This is the outboard half of the fold in a spraying drone's arm. Datum: the meeting face on the arm's axis; x outward, y toward the pin, z up, in mm.

The inboard half has a fork, 34 wide, with its floor at x -0.5, and a 6 mm vertical pin at x 9, y 33. Two bushes, 8 outside and 10 long, run on the pin and stand 0.8 proud to centre 1.5 thick rubber washers, which want squeezing to 1.2. Its tongue fills the space below y -8 out to x 37. The joint swings 130° and must stop there.

The outer arm tube, 35 outside, starts at x 40 and has a 3.1 vertical cross hole at x 55. A locking sleeve surrounds you from x 23 to 79: bore 43 to x 52.5, then an M42 x 3 thread. It backs off 15, where its stop screw, 4 thick at x 49 when shut, must meet a shoulder. Leads need a 32 bore. Lift is 147 N at x 451. We build 1,200 a year.

The lug reaches 42 mm to one side of a barrel that is otherwise round. From round bar this would need about 90 mm diameter, nearly all of it chips. At 1,200 a year an extruded 6061 bar with a rib is worth its die: saw it, turn the barrel, mill the lug.

The lug is spot-faced to 31.6 mm, which leaves 1.2 mm for each washer in the 34 mm fork. A heel on it meets the fork's floor at 130°. The barrel is cut flat at y -8 for the tongue, and relieved by 1.5 mm near the face, where the tongue swings past.

A land of 42.92 mm guides the sleeve. Behind it a 38 mm relief gives the stop screw its run, up to the thread's shoulder at x 66. This relief over the 35.1 mm tube bore is the weakest ring, most of all at the holes for the tube's pegs: 58 N m on 1,310 mm³ is 44 MPa, without counting the tube. Short M3 set screws peg the bonded tube and leave the leads' 32 mm free.

CAD program (build123d, mm):

```python
"""Moving hinge. The half on the outer tube, cut from an extruded bar with a rib: lug, barrel with a flat, lock thread."""

import math
from build123d import *

TUBE_D = 35
BOND = 0.1  # play of a bonded or sliding seat, on the diameter
LEAD_IN = 0.5
HINGE_X, HINGE_Y, LUG_R = 9, 33, 9
FOLD = 130
LUG_T = 31.6
LUG_BLANK_T = 32.6
SPOT_FACE_D = 20
FORK_RELIEF = 0.5
SPLIT_Y, SWING_RELIEF = -8, 1.5  # the tongue lies on a flat of the moving half
TONGUE_X = 37
CABLE_BORE, MOUTH = 32, 1.5  # the bore's mouth is chamfered where the leads bend as the arm folds
KNUCKLE_D, KNUCKLE_X = 48, 20
GUIDE_D, GUIDE_PLAY, GUIDE_X = 43, 0.08, 44  # the sleeve slides on a plain land of the moving half
LOCK_D = 42
LOCK_RELIEF_D = 38
LOCK_FROM = 66
TAIL_X, TUBE_STOP, TUBE_PEG_X = 79, 40, 55
BUSH_D = 8


def sin(degrees):
    return math.sin(math.radians(degrees))


def cos(degrees):
    return math.cos(math.radians(degrees))


HEEL_X = KNUCKLE_X - HINGE_X
HEEL_Y = (HINGE_X + FORK_RELIEF + HEEL_X * cos(FOLD)) / sin(FOLD)  # the heel meets the fork's floor at full fold
MIN_Z, MAX_Z = (Align.CENTER, Align.CENTER, Align.MIN), (Align.CENTER, Align.CENTER, Align.MAX)


def chamfered(corners):
    """The points of an outline; a corner with a third number is cut off by that much."""
    points = []
    for before, here, after in zip(corners[-1:] + corners[:-1], corners, corners[1:] + corners[:1]):
        if len(here) == 2:
            points.append(here)
            continue
        for other in (before, after):
            run = math.dist(here[:2], other[:2])
            points.append(tuple(here[i] + (other[i] - here[i]) * here[2] / run for i in (0, 1)))
    return points


def half_section(corners, axis="Z"):
    """The sketch that is revolved about that axis, from (radius, length) corners."""
    with BuildSketch(Plane.XZ if axis == "Z" else Plane.YX) as section:
        Polygon(*chamfered(corners), align=None)
    return section.sketch


def lead_in(d):
    """The chamfer at the mouth of a bore."""
    Cone(d / 2 - LEAD_IN, d / 2 + LEAD_IN, 2 * LEAD_IN, align=MAX_Z, mode=Mode.SUBTRACT)


def facing(origin, normal):
    return Location(Plane(origin, z_dir=normal))


def polar(radius, angles):
    return [(radius * cos(a), radius * sin(a)) for a in angles]


MOVING_HINGE_PROFILE = [((GUIDE_D - GUIDE_PLAY) / 2, KNUCKLE_X), ((GUIDE_D - GUIDE_PLAY) / 2, GUIDE_X), (LOCK_RELIEF_D / 2, GUIDE_X), (LOCK_RELIEF_D / 2, LOCK_FROM),
                        (LOCK_D / 2, LOCK_FROM), (LOCK_D / 2, TAIL_X, 1.8)]
MOVING_HINGE_BORE = [((TUBE_D + BOND) / 2, TAIL_X, 0.4), ((TUBE_D + BOND) / 2, TUBE_STOP), (CABLE_BORE / 2, TUBE_STOP, LEAD_IN)]
MOVING_HINGE_SECTION = [(CABLE_BORE / 2, 0, MOUTH), (KNUCKLE_D / 2, 0), (KNUCKLE_D / 2, KNUCKLE_X), *MOVING_HINGE_PROFILE, *MOVING_HINGE_BORE]

with BuildPart() as hinge:
    revolve(half_section(MOVING_HINGE_SECTION, "X"), Axis.X)
    with BuildSketch():  # lug, with the heel that ends the fold
        heel = Vector(HINGE_X + HEEL_X, HINGE_Y + HEEL_Y)
        turn = math.degrees(math.atan2(HEEL_Y, HEEL_X) + math.acos(LUG_R / math.hypot(HEEL_X, HEEL_Y)))
        with Locations((HINGE_X, HINGE_Y)):
            Circle(LUG_R)
        Polygon((0, CABLE_BORE / 2 + MOUTH + 0.05), (KNUCKLE_X, CABLE_BORE / 2 + 1), heel, Vector(HINGE_X, HINGE_Y) + polar(LUG_R, [turn])[0], (0, HINGE_Y), align=None)
    extrude(amount=LUG_BLANK_T / 2, both=True)
    with Locations(*[facing((HINGE_X, HINGE_Y, s * LUG_T / 2), (0, 0, s)) for s in (-1, 1)]):
        Cylinder(SPOT_FACE_D / 2, 2, align=MIN_Z, mode=Mode.SUBTRACT)  # spot faces for the friction washers
        Hole(BUSH_D / 2)
        lead_in(BUSH_D)
    with BuildSketch():  # the flat for the tongue, relieved where it swings
        Polygon((0, SPLIT_Y + SWING_RELIEF), (0, -KNUCKLE_D), (TONGUE_X + 0.5, -KNUCKLE_D), (TONGUE_X + 0.5, SPLIT_Y), (HINGE_X, SPLIT_Y),
                (HINGE_X, SPLIT_Y + SWING_RELIEF), align=None)
    extrude(amount=KNUCKLE_D, both=True, mode=Mode.SUBTRACT)
    with Locations((TUBE_PEG_X, 0, 0)):  # two short set screws peg the bonded tube, and leave its bore free
        Hole(1.5)

result = hinge.part
```
